This is the stiff core of a robot vacuum's floor roller, 200,000 a year, over which a soft thermoplastic sleeve with vanes is moulded to a diameter of 38.4 mm. The mouth through which the roller meets the floor is 172 mm long, and each end of the core carries a cap whose flange is 2.2 mm thick and must end 0.8 mm inside the mouth. The roller turns at 1,300 rpm, is driven from one end with up to 0.15 N m, and a jam can put all of that on a single vane tip at mid-length.

The core needs a constant section, a straight axis and a surface that soft thermoplastic bonds to. An extruded ABS tube, sawn to length, gives all three without a mould. Two caps with their gaps take 2 x 3 mm of the mouth's 172 mm, so the tube is 166 mm long.

An outer diameter of 19 mm leaves almost 10 mm of radius for sleeve and vanes. With a 2 mm wall, the bore of 15 mm takes the caps' plugs, and a mandrel during overmoulding.

In a jam, 0.15 N m at 19.2 mm radius is 7.8 N. At mid-length that bends the tube with 7.8 x 166 / 4 = 324 N mm. Over a section modulus of 412 mm³ this is 0.8 MPa, and the sag is under 0.1 mm. Strength is no concern; the wall is there for roundness and bonding.

The part in FreeCAD (millimetres):

```python
"""Roller tube, along z, which is the robot's x. z = 0 is the robot's middle, 82 from one end of the mouth and 90 from the other."""

import FreeCAD as App
import Part
from FreeCAD import Vector

MOUTH_X = (-82, 90)

TUBE_X, TUBE_D, TUBE_WALL = (MOUTH_X[0] + 3, MOUTH_X[1] - 3), 19, 2

start = Vector(0, 0, TUBE_X[0])
length = TUBE_X[1] - TUBE_X[0]
tube = Part.makeCylinder(TUBE_D / 2, length, start)
bore = Part.makeCylinder(TUBE_D / 2 - TUBE_WALL, length, start)

result = tube.cut(bore)
Part.show(result)
```
